We need the back and closing flap of a carrying case for a slide rule. Measure lengths from the closed end and heights from the table.

- The pocket front lies on this part and is joined to it round both sides and the closed end. It is 67 mm wide and 312 mm long, with 14 mm corners at the closed end.
- Its roof is 2 mm thick with its top at 16 mm. Near the mouth the underside is flat for 50 mm of width.
- A slit in the roof is 49 mm long across the case and centred at 290.6 mm. The lip nearer the closed end slopes down toward that end at 30°, and the other lip's top edge stands 1.6 mm from it, square to the slope.
- The rule is 307 mm long and 9.2 mm thick at its cursor, which may stand anywhere. Its end rests 9 mm from the closed end.

The flap must hold itself shut in a bag, with nothing hard to scratch the rule. Closed, the case may be 360 mm long and 20 mm high. 50,000 a year.

One piece of 2 mm leather does both jobs, because it can fold over the mouth and grip in the slit by its own thickness. It is cut on a steel-rule die, and the flap is folded over a form.

The floor follows the front's outline for sewing. Past 312 mm it narrows to 65 mm and turns through a half circle of 9 mm outer radius. That puts the flap on the roof, ends the case at 323 mm and leaves the rule its length. The 7 mm inner radius is over three thicknesses, so the fold is gentle.

The flap narrows to a 48 mm tongue, 0.5 mm clear of the slit at each side. The tongue slopes down at 30° and is pinched by 0.4 mm. It then lies flat under the roof for its last 20 mm, which leaves 10 mm above the floor for the 9.2 mm cursor. Its end corners are rounded at 15 mm so that they find the slit.

The part in CadQuery (millimetres):

```python
"""Case back."""

from math import cos, radians, sin, tan
import cadquery as cq

CASE_L, CASE_W, CASE_H, CASE_R, LEATHER = 323, 67, 16, 14, 2
FRONT_L = 312
FLAP_W, FLAP_NECK_W, FLAP_NECK_Y = 65, 48, 297
FOLD_R = (CASE_H + LEATHER) / 2
FOLD_Y = CASE_L - FOLD_R
SLIT_Y = 289
SLIT_PINCH = 0.4
TUCK_ANGLE, TUCK_R, TUCK_L, TUCK_END_R = 30, 4, 25, 15
SLIT_W = (LEATHER - SLIT_PINCH) / sin(radians(TUCK_ANGLE))
TUCK_MID_R = TUCK_R + LEATHER / 2
TUCK_SLOPE = (2 * LEATHER - 2 * TUCK_MID_R * (1 - cos(radians(TUCK_ANGLE)))) / sin(radians(TUCK_ANGLE))
TUCK_Y = SLIT_Y + SLIT_W / 2 + LEATHER / 2 / tan(radians(TUCK_ANGLE)) + TUCK_MID_R * tan(radians(TUCK_ANGLE / 2))


def flap_outline():
    """The flap from above: it narrows from the fold to a round-ended tongue."""
    end_y = SLIT_Y - TUCK_L
    return (
        cq.Workplane("XY")
        .moveTo(0, end_y)
        .lineTo(FLAP_NECK_W / 2 - TUCK_END_R, end_y)
        .tangentArcPoint((FLAP_NECK_W / 2, end_y + TUCK_END_R), relative=False)
        .lineTo(FLAP_NECK_W / 2, FLAP_NECK_Y)
        .tangentArcPoint((FLAP_W / 2, FOLD_Y), relative=False)
        .lineTo(FLAP_W / 2, CASE_L + 1)
        .lineTo(0, CASE_L + 1)
        .mirrorY()
    )


# Side view of the flap: fold, top, slope down through the slit, level end
s, c = sin(radians(TUCK_ANGLE)), cos(radians(TUCK_ANGLE))
top_z = CASE_H + LEATHER
outer_r = TUCK_R + LEATHER
down_z = top_z - outer_r  # centre of the bend down
level_y = TUCK_Y - 2 * TUCK_MID_R * s - TUCK_SLOPE * c
level_z = top_z - 3 * LEATHER  # underside of the level end
bend_z = level_z + outer_r  # centre of the bend back to level

flap = (
    cq.Workplane("YZ")
    .moveTo(FOLD_Y, 0)
    .threePointArc((CASE_L, FOLD_R), (FOLD_Y, top_z))
    .lineTo(TUCK_Y, top_z)
    .tangentArcPoint((TUCK_Y - outer_r * s, down_z + outer_r * c), relative=False)
    .lineTo(level_y + TUCK_R * s, bend_z - TUCK_R * c)
    .tangentArcPoint((level_y, level_z + LEATHER), relative=False)
    .lineTo(SLIT_Y - TUCK_L, level_z + LEATHER)
    .lineTo(SLIT_Y - TUCK_L, level_z)
    .lineTo(level_y, level_z)
    .tangentArcPoint((level_y + outer_r * s, bend_z - outer_r * c), relative=False)
    .lineTo(TUCK_Y - TUCK_R * s, down_z + TUCK_R * c)
    .tangentArcPoint((TUCK_Y, CASE_H), relative=False)
    .lineTo(FOLD_Y, CASE_H)
    .threePointArc((CASE_L - LEATHER, FOLD_R), (FOLD_Y, LEATHER))
    .close()
    .extrude(CASE_W / 2, both=True)
    .intersect(flap_outline().extrude(2 * CASE_H))
)

# Round at the closed end, square at the other.
back = (
    cq.Workplane("XY")
    .box(CASE_W, FRONT_L, LEATHER, centered=(True, False, False))
    .edges("|Z and <Y")
    .fillet(CASE_R)
)
strip = (
    cq.Workplane("XY", origin=(0, FRONT_L, 0))
    .box(FLAP_W, FOLD_Y - FRONT_L, LEATHER, centered=(True, False, False))
)

result = back.union(strip).union(flap)
```
